Between two cross members of an engine stand's cradle sits a storage box that weighs up to 80 kg when full, and two of these pieces carry it. The cross members are 100 mm wide, 730 mm apart between centres, with level undersides; the box's floor lies in that same plane, 556 mm long between them, and each piece takes two of its M10 screws, 168 and 568 mm behind the forward member's centre. The stand travels by road and stays outdoors, and 80 pieces are wanted a year.

The box's floor is level with the undersides of the cross members, so a flat strip welded beneath both supports it without packing or joggles. The strip is 730 mm long and reaches to the middle of each member, which gives 50 mm of lap for the welds.

It is 50 x 6 mm in S355. With 400 N spread along the box, and the ends taken as free to turn over the 630 mm opening, it bends with about 35 N m. That is some 117 MPa against a yield of 355, so a bump that doubles the load is still carried.

The two 11 mm holes give the M10 screws 1 mm of play, for the spread between a sheet box and a welded frame.

The strip is cut by laser with its holes, and painted with the cradle.

CAD program (OpenSCAD, mm):

```openscad
// Box bearer.
//
// x runs aft from the middle of the box, 368 mm behind the forward cross member's centre.
// The strip's width lies along z and its thickness along y.

$fn = 96;

THIN = 6;
CROSS_X = [1565, 2295];
BOX_AT = [1933, 472];
BOX_BOLTS = [-200, 200];  // along x

rotate([90, 0, 0])
    linear_extrude(THIN, center = true)
        difference() {
            translate([(CROSS_X[0] + CROSS_X[1]) / 2 - BOX_AT[0], 0])
                square([CROSS_X[1] - CROSS_X[0], 50], center = true);
            for (x = BOX_BOLTS)
                translate([x, 0])
                    circle(d = 11);
        }
```
